- Floor of a dish tray on a serving robot.
- Datum: the robot's upright axis.
- Outline that the finished tray may fill: a circle of 540 mm with side flats 500 mm apart. In front a wall stands 170 mm ahead of the axis.
- A 1.2 mm rim is wrapped round the floor's edge and welded to it without a break, to hold spills.
- A column of 80 x 40 mm with 4 mm corners passes through, centred 225 mm behind the axis. The gap is filled with food-grade silicone.
- Below: cross ribs 40 mm ahead of the axis and 100 mm behind it, and two bearers 83 mm apart.
- Load: 20 kg of dishes.
- Wet wiping every day.
- 600 a year, two in each robot.

The floor is a laser-cut flat sheet of 1.2 mm DC01, the same thickness as the rim, so both edges melt alike in the long weld. Bare DC01 would rust under daily wet wiping, so the welded tray is powder-coated all over before it is fitted and sealed.

Its outline lies one rim thickness inside the tray's: radius 268.8 mm, flats 497.6 mm apart, and a straight front edge 167.3 mm ahead of the axis. With the rim on, 1.5 mm is left to the wall for sealant. The corners are rounded to 10 mm or so, which a strip can follow without a kink.

20 kg over about 0.19 m² is 1.03 kPa. The widest bay, about 170 mm from the rear rib to the rim, sees roughly 16 MPa if the rim supports its edge, so the sheet needs no beads or folds.

The column's opening is 83 x 43 mm. Its 1.5 mm gap lets the tray slide down the column and is wide enough for silicone to fill.

The part in FreeCAD (millimetres):

```python
"""Shelf floor."""

import math

import FreeCAD as App
import Part
from FreeCAD import Vector

SKIN = 1.2  # floor and rim
PLAN_R = 270
HALF_WIDTH = 250
CORNER_R = 11.2  # where the arcs meet the flats
CORNER_LAND = 2  # straight between a rolled arc and its corner
TUBE_R = 4
TRAY_FRONT_Y = -168.5
COLUMN_GAP = 1.5  # between floor and column, filled with silicone
COLUMN = (80, 40)
COLUMN_Y = 225


def polar(radius, bearing):
    return Vector(radius * math.sin(math.radians(bearing)), -radius * math.cos(math.radians(bearing)), 0)


def line(start, end):
    return Part.LineSegment(start, end).toShape()


def arc_edge(centre, radius, start, end):
    """An arc from one bearing to another, as seen from its centre."""
    points = [centre + polar(radius, b) for b in (start, (start + end) / 2, end)]
    return Part.Arc(*points).toShape()


def shelf_plan(inset=0):
    """The circle with two flats, cut off straight behind the wall in front, with round corners."""
    reach = PLAN_R - CORNER_R
    arc = math.degrees(math.asin((HALF_WIDTH - CORNER_R) / math.hypot(reach, CORNER_LAND)) - math.atan2(CORNER_LAND, reach))
    bearing = math.degrees(math.acos(-(TRAY_FRONT_Y + CORNER_R) / math.hypot(reach, CORNER_LAND)) + math.atan2(CORNER_LAND, reach))
    origin = Vector(0, 0, 0)
    rolled_r = PLAN_R - inset
    corner_r = CORNER_R - inset

    # centres of the corners on the right
    front = polar(reach, bearing) - polar(CORNER_LAND, bearing + 90)
    side = polar(reach, arc) + polar(CORNER_LAND, arc + 90)
    back = Vector(side.x, -side.y, 0)

    # from the front to the back
    right = [
        arc_edge(front, corner_r, 0, bearing),
        line(front + polar(corner_r, bearing), polar(rolled_r, bearing)),
        arc_edge(origin, rolled_r, bearing, arc),
        line(polar(rolled_r, arc), side + polar(corner_r, arc)),
        arc_edge(side, corner_r, arc, 90),
        line(side + polar(corner_r, 90), back + polar(corner_r, 90)),
        arc_edge(back, corner_r, 90, 180 - arc),
        line(back + polar(corner_r, 180 - arc), polar(rolled_r, 180 - arc)),
    ]
    left = [edge.mirror(origin, Vector(1, 0, 0)) for edge in right]
    front_y = TRAY_FRONT_Y + inset
    front_edge = line(Vector(-front.x, front_y, 0), Vector(front.x, front_y, 0))
    back_edge = arc_edge(origin, rolled_r, 180 - arc, 180 + arc)
    return Part.Face(Part.Wire([front_edge] + right + [back_edge] + left[::-1]))


def round_column(gap):
    length = COLUMN[0] + 2 * gap
    width = COLUMN[1] + 2 * gap
    column = Part.makeBox(length, width, SKIN, Vector(-length / 2, COLUMN_Y - width / 2, 0))
    upright = [e for e in column.Edges if e.BoundBox.ZLength > SKIN / 2]
    return column.makeFillet(TUBE_R + gap, upright)


floor = shelf_plan(SKIN).extrude(Vector(0, 0, SKIN))
floor = floor.cut(round_column(COLUMN_GAP))

result = floor
Part.show(result)
```
